A ceramic cooling core is a deep blind tube, and coolant has to flow down it and back up. This part makes the two ways. Heights are from the core's lower tip.

- Core: 13 mm bore, open at 174 mm. From 9.2 mm down, the bore narrows as a cone to 4.6 mm at 5 mm.
- A glass capillary, 3 mm outside, runs along the axis for the whole length. It is bonded into the head above and sits in a silicone sleeve in the core's tip. Between them it needs to be kept central, and nothing else holds it there.
- The head closes the core at 174 mm. Two 3 mm ducts open there, 4.8 mm from the axis on opposite sides: one in, one out.
- Flow 100 ml/min of buffer at 4 to 50 °C; a slight leak between the ways is harmless.
- It is slid in at assembly and must not scratch or load the glass.
- Yearly number: 300.

One constant section can both hold the capillary and split the bore, so I have a silicone profile extruded and cut it to 161 mm. Rubber grips glass and ceramic without adhesive and takes up the fired bore's tolerance.

The hub has a 2.9 mm hole, which grips the 3 mm capillary, with at least 0.95 mm of rubber round it. Two fins reach 13.4 mm across, so each is pressed 0.2 mm against the 13 mm bore. They taper from 1.6 mm at the hub to 1 mm at the tip, and so bend rather than jam on the way in.

Each side keeps about 51 mm² for the coolant, which moves at only 33 mm/s. The upper end meets the head between the two ducts. The lower end stops 13 mm above the core's tip, which leaves about 60 mm² under it, so the turn is no tighter than the ways themselves.

CAD program (build123d, mm):

```python
"""Divider. Centres the capillary; its two soft fins bear on the core's bore and part it into a falling and a rising side.
Here z = 0 is the divider's lower end, 13 mm above the core's tip."""

from build123d import *

CORE_L = 174
DIVIDER_Z, DIVIDER_BORE, DIVIDER_QUARTER = 13, 2.9, [(6.7, 0.5), (2.5, 0.8), (1, 2.5)]
DIVIDER_L = CORE_L - DIVIDER_Z
DIVIDER_SECTION = [(sx * x, sy * y) for sx, sy in ((1, 1), (-1, 1), (-1, -1), (1, -1)) for x, y in DIVIDER_QUARTER[::sx * sy]]

with BuildPart() as part:
    with BuildSketch():
        Polygon(*DIVIDER_SECTION, align=None)
        Circle(DIVIDER_BORE / 2, mode=Mode.SUBTRACT)
    extrude(amount=DIVIDER_L)

result = part.part
```
